- Purpose: holds a status screen, a tag reader and a radio antenna between the two front posts of a luggage robot, at head height.
- Datum: middle of the front face, y up, z forward.
- Posts: 462 mm apart, their front faces at z -5. Each takes two 4.8 mm tapping screws at y -48 and -15, z -23, driven from inside the housing, and the cables in a 12 mm hole at y -32, z -26: one on the left, two on the right.
- Screen: 430 x 118 x 8 with 7 mm corners, and a controller of 80 x 50 x 10 on its back. It is bonded behind a cover glass 3 mm thick, 443.4 x 130.4 with 5 mm corners, which sits on foam tape, flush with the front, and is cut free for repairs.
- Against the back wall: tag reader 80 x 50 x 10, antenna 80 x 20 x 3. Both must work through the housing, as the rack around it is metal.
- Contents about 1 kg; 3 g in an emergency.
- 50 a year, with no money for a mould.
- Passengers can touch it; no sharp edges.

Radio has to pass, so the housing is plastic. With no mould at 50 a year it is milled from ABS plate, all from the front but for the back edge, and only the side holes need a jig.

It is 461.5 mm wide, 147 high and 42 deep. That leaves 0.5 mm of play between the posts; at the full 462, a housing milled 0.1 mm over wouldn't go in. A recess of 444 x 131 x 3.5 takes the glass with 0.3 mm all round. Behind it the room is 434 x 121 mm, so the glass rests on a ledge 5 mm wide. The recess has room for the glass and for foam tape of 0.5; only as deep as the glass, it would leave that 0.5 mm proud.

The room goes down to 3 mm from the back. That leaves 28 mm behind the screen, and 18 behind its controller, for reader, antenna and plugs. Its corners have a 7 mm radius, for a cutter stiff enough to reach 39 deep.

The sides are 13.75 mm thick and give the four screws solid material. At 3 g the contents and the housing's own 0.8 kg pull with about 53 N, which is little for them. Outer corners have 10 mm, the front and back edges 3. Hands that load the top shelf can reach the back edge, which would be sharp if left square; it is rounded with the housing turned over.

The model, in FreeCAD:

```python
"""Display housing. The face is z = 0, y is up."""

import FreeCAD as App
import Part
from FreeCAD import Vector

HALF_WIDTH, SPAN = 285, 585  # to the posts' outer faces, and to their faces toward the shelves
POST_W = 54
POST_D = 90
INNER, END = HALF_WIDTH - POST_W, SPAN + POST_D
POST_CABLE_Y = 654
BAND_SCREW_Y = 18
DISPLAY, DISPLAY_R, DISPLAY_EDGE_R, DISPLAY_Y, DISPLAY_Z = (2 * INNER - 0.5, 147, 42), 10, 3, 680, 1735  # with 0.5 of play between the posts
GLASS, GLASS_R, TAPE_T = (444, 131, 3), 5, 0.5  # the glass lies flush, on foam tape
DISPLAY_ROOM, DISPLAY_ROOM_R, DISPLAY_BACK = (434, 121), 7, 3
DISPLAY_SCREWS_Z, DISPLAY_CABLE_Z, DISPLAY_CABLE_D = (1687, 1720), 1703, 12
CLEAR = {2: 2.4, 3: 3.4, 4: 4.5, 5: 5.5, 6: 6.6, 8: 9, 2.2: 2.6, 4.2: 4.6, 4.8: 5.3}


def rounded_box(width, height, r, depth):
    """A box with rounded corners, centred in x and y, from the face back."""
    box = Part.makeBox(width, height, depth, Vector(-width / 2, -height / 2, -depth))
    corners = [e for e in box.Edges if abs(e.CenterOfMass.z + depth / 2) < 1e-3]
    return box.makeFillet(r, corners)


def bores(points, along, d, depth):
    """Round holes of that depth, from each point along a direction."""
    return [Part.makeCylinder(d / 2, depth, Vector(*p), Vector(*along)) for p in points]


DISPLAY_MOUNT = END - BAND_SCREW_Y - DISPLAY_Y  # depth of the side screws behind the face
DISPLAY_SIDE = (DISPLAY[0] - DISPLAY_ROOM[0]) / 2
DISPLAY_FLOOR = DISPLAY_BACK - DISPLAY[2]

part = rounded_box(*DISPLAY[:2], DISPLAY_R, DISPLAY[2])
for z in (0, -DISPLAY[2]):  # front and back edge
    part = part.makeFillet(DISPLAY_EDGE_R, [e for e in part.Edges if abs(e.CenterOfMass.z - z) < 1e-3])
part = part.cut(rounded_box(*GLASS[:2], GLASS_R, GLASS[2] + TAPE_T))
part = part.cut(rounded_box(*DISPLAY_ROOM, DISPLAY_ROOM_R, -DISPLAY_FLOOR))
for s in (-1, 1):
    part = part.cut(bores([(s * DISPLAY[0] / 2, z - DISPLAY_Z, DISPLAY_MOUNT) for z in DISPLAY_SCREWS_Z], (-s, 0, 0), CLEAR[4.8], DISPLAY_SIDE))
    part = part.cut(bores([(s * DISPLAY[0] / 2, DISPLAY_CABLE_Z - DISPLAY_Z, POST_CABLE_Y - DISPLAY_Y)], (-s, 0, 0), DISPLAY_CABLE_D, DISPLAY_SIDE))

result = part.removeSplitter()
Part.show(result)
```
